In the lift gear of a pallet shuttle, an idler gear passes the drive from a pinion to a cam gear, all three in line. This shaft carries the idler gear, whose hub is 30 mm long with a 30 mm bore and an 8 mm keyway. On either side of the hub sits a sealed bearing, 30 x 62 x 16 mm, in a case whose outer faces lie 33 mm from the gear's middle. At peak torque each mesh pushes the gear sideways with 4.3 kN in the same direction, so 8.7 kN in all. The shaft turns at about 10 rpm, in short strokes. 800 a year.

An idler passes no torque into its shaft, so this is a bending job. The bearing centres are 46 mm apart, and 8.7 kN in the middle gives 8.7 x 46 / 4 = 100 N m. On a plain 30 mm section that is 38 MPa. The keyway raises it, but C45 still has plenty in hand.

One diameter does everything. The shaft is 30.01 mm from end to end, turned and ground, a light press in the bearings. Gear hub and inner rings touch one another, so no shoulder is needed.

It is 61 mm long. The outer bearing faces are 62 mm apart, so each end stays 0.5 mm inside them and clear of the case. A closed keyway, 28 mm long and 4 mm deep, holds a key that makes the gear turn with the shaft and not creep on it. The ends have 1 mm chamfers to lead the bearings on.

The part in FreeCAD (millimetres):

```python
"""Idler shaft."""

import FreeCAD as App
import Part
from FreeCAD import Vector

BEARING_D = 30
SEAT_D = BEARING_D + 0.01
KEY_W = 8
KEY_DEEP = 4
GEAR_KEY = 28  # stock key length
CASE_T = 33
CASE_LIP = 2


def keyseat(diameter, middle, length):
    """A closed DIN 6885 keyway on the +x side of a shaft that lies along z."""
    x = diameter / 2 - KEY_DEEP
    r = KEY_W / 2
    low = middle - length / 2
    high = middle + length / 2
    a = Vector(x, -r, low + r)
    b = Vector(x, -r, high - r)
    c = Vector(x, r, high - r)
    d = Vector(x, r, low + r)
    slot = Part.Wire([
        Part.LineSegment(a, b).toShape(),
        Part.Arc(b, Vector(x, 0, high), c).toShape(),
        Part.LineSegment(c, d).toShape(),
        Part.Arc(d, Vector(x, 0, low), a).toShape(),
    ])
    return Part.Face(slot).extrude(Vector(KEY_DEEP + 1, 0, 0))


def revolved(outside):
    """Turns an outline about z."""
    outline = [(0, outside[0][1])] + outside + [(0, outside[-1][1])]
    points = [Vector(r, 0, z) for r, z in outline]
    profile = Part.Face(Part.makePolygon(points + points[:1]))
    return profile.revolve(Vector(0, 0, 0), Vector(0, 0, 1), 360)


SHAFT_END = CASE_T - CASE_LIP - 0.5
edge = 1
radius = SEAT_D / 2
IDLER_SHAFT = [
    (radius - edge, -SHAFT_END),
    (radius, -SHAFT_END + edge),
    (radius, SHAFT_END - edge),
    (radius - edge, SHAFT_END),
]

shaft = revolved(IDLER_SHAFT).cut(keyseat(BEARING_D, 0, GEAR_KEY))

result = shaft
Part.show(result)
```
